A pipette's piston rod, 1.8 mm in diameter, slides through a greased O-ring of 1 mm cord. If the ring creeps along with the rod, the volume is wrong. We need a part that passes a spring's force to the ring and keeps it down.

Heights are from the floor of the ring's seat. The squeezed ring fills the seat up to 1.16 mm. The seat's bore is 3.5 mm up to 1.4 mm, opens to 4.0 mm at 2.35 mm, and then widens very slowly. The spring, 3.5 mm outside and 2.8 mm inside, ends at 5.16 mm and pushes down with 2.6 N; seal drag is about 1 N.

The user takes it out for cleaning and drops it back down a deep bore, unable to see it. 50,000 a year.

Ring and spring ends leave 5.16 − 1.16 = 4 mm, so that is the length. The 2.6 N of the spring exceeds the 1 N of drag, so the ring stays on its floor as long as this part moves freely.

Since nobody can see which way up it lands, both ends are alike. Each end face is a flat ring from 2.4 to 3.3 mm in diameter, which presses on the cord at one end and seats the spring at the other. The outer edges slope back, so the end enters the 3.5 mm seat and follows the opening above it. It mustn't follow too closely: a 3.36 mm end that slopes to 3.76 mm within 0.9 mm is 3.47 mm thick at the seat's mouth, which leaves 0.017 mm a side, and if it sinks 0.075 mm further it hangs there. Moulding scatter or a slightly thin cord is enough for that, and then the spring no longer presses on the ring. So both ends are 3.3 mm, and the slope reaches its 3.76 mm at 1.3 mm from the end. That leaves 0.06 mm a side and 0.3 mm to sink. The middle is 3.8 mm thick, which keeps it upright in the bore.

The hole is 1.94 mm, 0.07 mm a side round the rod, and flares at both ends to let the rod in. I mould it in acetal, which slides well on steel. A flat along one side takes the gate, clear of the bore.

CAD program (CadQuery, mm):

```python
"""Seal support. Z = 0 is its lower end, 1.16 mm above the floor of the ring's seat."""

import cadquery as cq

SUPPORT_FLAT = 1.5
SUPPORT_H = 4

h = SUPPORT_H
# alike at both ends; it bears on the O-ring, so that the rod can't drag this to and fro
# the ends are slim enough to sink 0.3 further before they hang on the seat's mouth
half = [(0.97, h / 2), (0.99, 0.35), (1.2, 0), (1.65, 0), (1.88, 1.3), (1.9, h / 2)]
support = (
    cq.Workplane("XZ")
    .polyline(half + [(r, h - z) for r, z in half[-2:0:-1]])
    .close()
    .revolve(360, (0, 0, 0), (0, 1, 0))
    .cut(cq.Workplane("YZ", origin=(SUPPORT_FLAT, 0, 0)).rect(3 * h, 3 * h).extrude(h))
)

result = support
```
